This closes the electronics box of a handlebar throttle unit and carries its circuit board. Measure y and z from one corner of the box's 80 x 76 rim (corners cut 3), and depth from the rim inward.

The box's walls are 3 thick; their outer 1.2 reaches the rim, and the rest is cut down by 1. In each corner a post, reaching 11.4 from the outside faces, has an M3 thread 6.4 from both sides and ends 1 below the rim. A foam frame, with a hole of 6 round each thread, lies on this step and on the posts and must be squeezed to 1, no further.

The board's near face lies 8.6 deep, on M3 screws at 62 in y by 44 in z, centred on the rim. Its display, 19 x 25, centred at y 18, z 38, rises to 0.6 below the rim and must be readable through a clear pane of 22 x 29 x 1.5.

Sun, dust and splashes. It must come off for service. 300 a year.

ASA for the sun, printed on its outer face so that ribs and posts stand upright. The edge is 2.4 mm thick, and the middle, inside the foam, 3.4 mm.

Round each lid screw a boss 5.4 mm across and 1 mm high passes through the foam and lands on the corner post. The screw clamps plastic on plastic, and the foam can't be squeezed below 1 mm. The M3 heads are countersunk flush.

Four ribs, 2 mm high, locate the lid between the walls with 0.3 mm of play a side. They stop short of the corner posts.

Four posts of 8 mm hold the board at its depth, each with a hole for a heat-set insert. The pane sits in a recess 2.2 mm deep behind an opening of 16 x 23 mm, so it can't be pushed out. A bead of neutral silicone all round its edge seals it and keeps it 0.3 mm clear of the display.

CAD program (FreeCAD, mm):

```python
"""Lid, where it stands on the box: y and z run from the rim's corner, and x runs outward, with the rim at x = 46.6."""

import FreeCAD as App
import Part
from FreeCAD import Vector

BOX_HEIGHT = 49  # along x, with the lid
BOX_DEPTH = 80
BOX_LENGTH = 76
BOX_CHAMFER = 3
WALL = 3
LID_RIM, LID_EDGE_R = 2.4, 2
RIM_X = BOX_HEIGHT - LID_RIM
MID_Y, MID_Z = BOX_DEPTH / 2, BOX_LENGTH / 2
LEAD_IN = 0.5  # on printed edges that guide a piece in
SLIDE_GAP = 0.3  # a side, between printed pieces
GASKET_ROOM = 1  # what the lid squeezes it to
LID_UNDER_X = RIM_X - GASKET_ROOM
LID_T = BOX_HEIGHT - LID_UNDER_X
LIP_T, LIP_HIGH, LIP_FROM = 1.3, 2, 12.5  # ribs that locate the lid, between the corner posts
LID_SCREW_INSET, CORNER_POST_R = 6.4, 5
LID_BOSS_D = 5.4
POST_D = 8  # round a heat-set insert
INSERT_D = 4
INSERT_HOLE_DEPTH = 6.4
M3_CLEAR = 3.4
M3_SINK_D = 6.8
BOARD_HOLES = (44, 62)
BOARD_X = 38  # its display side
DISPLAY_AT = (0, -22)
WINDOW_OPENING = (23, 16)
WINDOW_SIZE = (29, 22)
WINDOW_R = 2
WINDOW_RECESS = 2.2
WINDOW_AT = (MID_Y + DISPLAY_AT[1], MID_Z + DISPLAY_AT[0])


def edges_at(shape, x):
    """The edges whose centres lie at x."""
    return [e for e in shape.Edges if abs(e.CenterOfMass.x - x) < 1e-4]


def block(x, height, at, size_y, size_z, radius=0):
    """A block that rises from x, centred on at (y, z), with its corners along x rounded."""
    corner = Vector(x, at[0] - size_y / 2, at[1] - size_z / 2)
    box = Part.makeBox(height, size_y, size_z, corner)
    if radius:
        box = box.makeFillet(radius, edges_at(box, x + height / 2))
    return box


def cylinders(places, diameter, x, height):
    """Cylinders that rise from x, one at each (y, z)."""
    return [Part.makeCylinder(diameter / 2, height, Vector(x, y, z), Vector(1, 0, 0)) for y, z in places]


def lid_screw_places():
    return [(y, z) for y in (LID_SCREW_INSET, BOX_DEPTH - LID_SCREW_INSET) for z in (LID_SCREW_INSET, BOX_LENGTH - LID_SCREW_INSET)]


def board_screw_places():
    return [(MID_Y + i * BOARD_HOLES[1] / 2, MID_Z + j * BOARD_HOLES[0] / 2) for i in (-1, 1) for j in (-1, 1)]


def skin():
    """The lid's outer plate, from the rim outward."""
    plate = Part.makeBox(LID_RIM, BOX_DEPTH, BOX_LENGTH, Vector(RIM_X, 0, 0))
    plate = plate.makeChamfer(BOX_CHAMFER, edges_at(plate, RIM_X + LID_RIM / 2))
    return plate.makeFillet(LID_EDGE_R, edges_at(plate, BOX_HEIGHT))


def inside_posts(gap):
    """The box's opening, between its walls and corner posts, drawn in by gap, as thick as the gasket's room."""
    span = 2 * (LID_SCREW_INSET + CORNER_POST_R + gap)
    inset = WALL + gap
    opening = block(LID_UNDER_X, GASKET_ROOM, (MID_Y, MID_Z), BOX_DEPTH - 2 * inset, BOX_LENGTH - 2 * inset)
    posts = [
        block(LID_UNDER_X - 1, GASKET_ROOM + 2, (y, z), span, span, CORNER_POST_R + gap)
        for y in (0, BOX_DEPTH)
        for z in (0, BOX_LENGTH)
    ]
    return opening.cut(posts)


lip_inset = WALL + SLIDE_GAP + LIP_T / 2
lip_x = LID_UNDER_X - LIP_HIGH

# thicker inside the gasket and round the screws
solids = [inside_posts(SLIDE_GAP)]
solids += cylinders(lid_screw_places(), LID_BOSS_D, LID_UNDER_X, GASKET_ROOM)

# four ribs locate it between the walls
ribs = [block(lip_x, LIP_HIGH, (y, MID_Z), LIP_T, BOX_LENGTH - 2 * LIP_FROM) for y in (lip_inset, BOX_DEPTH - lip_inset)]
ribs += [block(lip_x, LIP_HIGH, (MID_Y, z), BOX_DEPTH - 2 * LIP_FROM, LIP_T) for z in (lip_inset, BOX_LENGTH - lip_inset)]
solids += [rib.makeChamfer(LEAD_IN / 2, edges_at(rib, lip_x)) for rib in ribs]

# posts for the board
solids += cylinders(board_screw_places(), POST_D, BOARD_X, LID_UNDER_X - BOARD_X)

lid = skin().multiFuse(solids).removeSplitter()

cuts = cylinders(board_screw_places(), INSERT_D, BOARD_X, INSERT_HOLE_DEPTH)

# the display's window
cuts.append(block(LID_UNDER_X, LID_T, WINDOW_AT, WINDOW_OPENING[1], WINDOW_OPENING[0], WINDOW_R))
cuts.append(
    block(
        LID_UNDER_X,
        WINDOW_RECESS,
        WINDOW_AT,
        WINDOW_SIZE[1] + 2 * SLIDE_GAP,
        WINDOW_SIZE[0] + 2 * SLIDE_GAP,
        WINDOW_R + SLIDE_GAP,
    )
)

# countersunk screw holes
cuts += cylinders(lid_screw_places(), M3_CLEAR, LID_UNDER_X, LID_T)
sink_depth = (M3_SINK_D - M3_CLEAR) / 2
for y, z in lid_screw_places():
    cuts.append(Part.makeCone(M3_SINK_D / 2, M3_CLEAR / 2, sink_depth, Vector(BOX_HEIGHT, y, z), Vector(-1, 0, 0)))

result = lid.cut(cuts).removeSplitter()
Part.show(result)
```
